- Job: joins the two ball-joint housings of a car's stabilizer link and carries push and pull between them.
- Datum: the rod's axis, which passes through both ball centres, 300 mm apart within 1 mm.
- Neighbours: two low-carbon steel housings, 29.5 mm cylinders with their axes square to the rod.
- At each end, on one side of the rod's axis, a rubber boot starts 5.8 mm away, measured along the housing's axis. Nothing on the rod may touch it.
- Load: 3.5 kN either way along the axis, free to pivot at both ball centres; 800,000 reversals on the rig.
- Surroundings: open wheel arch, road salt, -30 to 70 C.
- Quantity: 100,000 a year, at a keen price.

Buckling sets the diameter. Pivoted over 300 mm, a 9.525 mm bar holds π² x 210,000 x 404 / 300² = 9.3 kN, 2.7 times the load. Direct stress is only 3,500 / 71 = 49 MPa, so plain S355 drawn bar is enough, and it welds well.

The bar is sawn with flat ends and resistance butt welded to the housings. A flat end touches a round housing on a line, which is where the weld starts, and the upset then fills the saddle. The displaced metal forms a bead 11 mm across and 4 mm long at each end, with a 0.7 mm round on its outer corner. The bead reaches 5.5 mm from the axis, 0.3 mm short of the boot, so the welder's jaws need a recess to shape it.

The bar is cut about 3.3 mm longer than the 270.5 mm between the housings to feed both beads. It is painted after welding.

CAD program (CadQuery, mm):

```python
"""Rod."""

import cadquery as cq

CENTRES = 300
ROD_D = 9.525
UPSET_D, UPSET_H, UPSET_ROUND = 11, 4, 0.7  # the bead that each weld throws up into a recess of the welder's jaws
HOUSING_D = 29.5
UPSET_Y = (CENTRES - HOUSING_D) / 2 - UPSET_H

rod = (
    cq.Workplane("XY")
    .moveTo(0, -CENTRES / 2)
    .lineTo(UPSET_D / 2, -CENTRES / 2)
    .lineTo(UPSET_D / 2, -UPSET_Y - UPSET_ROUND)
    .tangentArcPoint((-UPSET_ROUND, UPSET_ROUND))
    .lineTo(ROD_D / 2, -UPSET_Y)
    .lineTo(ROD_D / 2, UPSET_Y)
    .lineTo(UPSET_D / 2 - UPSET_ROUND, UPSET_Y)
    .tangentArcPoint((UPSET_ROUND, UPSET_ROUND))
    .lineTo(UPSET_D / 2, CENTRES / 2)
    .lineTo(0, CENTRES / 2)
    .close()
    .revolve(360, (0, 0), (0, 1))
)

# saddles for the housings
saddles = (
    cq.Workplane("YZ")
    .pushPoints([(-CENTRES / 2, 0), (CENTRES / 2, 0)])
    .circle(HOUSING_D / 2)
    .extrude(UPSET_D, both=True)
)

result = rod.cut(saddles)
```
